A welded machine stand is open low down at the front, for the operator's feet. On each side a low rail runs front to back, inboard of the legs, and its front end needs something to hang on. This part reaches from the front leg to that rail.

- Leg: 40 mm square tube; its inner face is the datum.
- Rail: 40 mm square tube at the same height, centre 80 mm from the datum; its end butts against this part's rear face.
- A thin cap is welded over the free end.
- Load: 800 N, a person stepping on the rail's front end.
- The stand is powder coated and baked after welding.
- 400 a year.

The rail's end is 40 mm square, so a 40 mm tube gives it a full face to weld to. I take S235 in 40 x 40 x 2 mm and saw it to 100 mm: 80 to the rail's centre plus half its width, so the free end finishes flush with the rail's side.

The step bends it most at the leg: 800·80 = 64,000 N·mm. The section modulus is about 3,500 mm³, which gives 18 MPa. The wall is therefore set by welding, not by strength.

Leg and cap close the tube completely. Air trapped inside would expand during welding and in the oven, so a 4 mm vent goes through the underside at mid-length, where it is out of sight and away from the weld at the leg.

The model, in build123d:

```python
"""Stand stub. It lies along x, z up, with the origin at the middle of the tube; the leg's inner face is at one end, 50 mm from there."""

from build123d import *

DOWN = (0, 0, -1)


def grid(xs, ys, zs):
    return [(x, y, z) for x in xs for y in ys for z in zs]


TUBE, TUBE_WALL, TUBE_R = 40, 2, 3
STUB_L = 100
VENT_D = 4  # lets the air out of welded tubes


def aim(spot, out):
    return Plane(origin=spot, z_dir=out).location


def drill(spots, out, d, depth):
    """Holes into the face whose normal is out."""
    with Locations(*(aim(s, out) for s in spots)):
        Cylinder(d / 2, depth, align=(Align.CENTER, Align.CENTER, Align.MAX), mode=Mode.SUBTRACT)


length = STUB_L
vents = [0]

with BuildPart() as tube:
    with BuildSketch(Plane.YZ):
        RectangleRounded(TUBE, TUBE, TUBE_R)
        RectangleRounded(TUBE - 2 * TUBE_WALL, TUBE - 2 * TUBE_WALL, TUBE_R - TUBE_WALL, mode=Mode.SUBTRACT)
    extrude(amount=length / 2, both=True)
    if vents:
        drill(grid(vents, [0], [-TUBE / 2]), DOWN, VENT_D, TUBE_WALL)

result = tube.part
```
